- Stiffens a 6 mm tool plate that carries a 100 kg front tool, and clamps it to a frame post behind.
- Datum: the plate's lower edge and the post's centre line. The plate is 302 mm high and ends 20 mm outboard of that line.
- Two M8 screws come from behind, at 90 and 200 mm up, and stand 13 mm proud of the plate's front.
- An M6 bolt passes from the front at 286 mm up into a bar behind the plate.
- A cross bar's end lies 20.5 mm inboard of the centre line.
- Worst load: the tool's weight 663 mm ahead of the plate, shared by two of these, so 325 N m each.
- Outdoors.
- 20 a year.

The tool's weight tries to bend the plate forward over the post, and 6 mm of sheet can't resist that alone. A 40 × 25 mm bar over the plate's full 302 mm height can. At an M8 hole, where 32 mm of width remain, 325 N m give 97 MPa, well under the yield of 6061-T6.

The 40 mm width reaches the plate's edge on one side and stops 0.5 mm short of the cross bar on the other. The 25 mm thickness also leaves room for blind M8 threads, 16 mm deep with tap run-out behind, so these screws don't show in front. They are 110 mm apart, and the moment pulls the upper one with about 3 kN.

The third hole is a plain 6.6 mm bore for the M6 bolt. Flat bar comes in this section, so the part is only sawn, drilled and tapped.

CAD program (FreeCAD, mm):

```python
"""Upright. z = 0 lies on the tool plate, x = 0 on the post's centre line. y is up from the ground: the plate's lower edge is at y = 200."""

import FreeCAD as App
import Part
from FreeCAD import Vector

PITCH = {3: 0.5, 4: 0.7, 5: 0.8, 6: 1, 8: 1.25, 10: 1.5, 12: 1.75}
CLEAR = {3: 3.4, 4: 4.5, 5: 5.5, 6: 6.6, 8: 9, 10: 11, 12: 13.5}
DRILL_POINT = 0.3  # height of a 118 degree point, in diameters
UPRIGHT_ZS = (290, 400)
BAR_ROW = 486
TOOL_FOOT = 200
TOOL_TOP = 502
UPRIGHT_T = 25
DOWN = Vector(0, 0, -1)


def tapped(d, depth):
    """A blind tapped hole, down from z = 0: the thread, three pitches of tap drill, and its point."""
    core, floor = round(d - PITCH[d] + 0.01, 1), depth + 3 * PITCH[d]
    thread = Part.makeCylinder(d / 2, depth, Vector(0, 0, 0), DOWN)
    drill = Part.makeCylinder(core / 2, floor - depth, Vector(0, 0, -depth), DOWN)
    point = Part.makeCone(core / 2, 0, DRILL_POINT * core, Vector(0, 0, -floor), DOWN)
    return thread.multiFuse([drill, point]).removeSplitter()


upright = Part.makeBox(40, TOOL_TOP - TOOL_FOOT, UPRIGHT_T, Vector(-20, TOOL_FOOT, 0))
for z in UPRIGHT_ZS:
    hole = tapped(8, 16).rotated(Vector(0, 0, 0), Vector(1, 0, 0), 180)
    upright = upright.cut(hole.translated(Vector(0, z, 0)))
upright = upright.cut(Part.makeCylinder(CLEAR[6] / 2, UPRIGHT_T, Vector(0, BAR_ROW, 0)))

result = upright
Part.show(result)
```
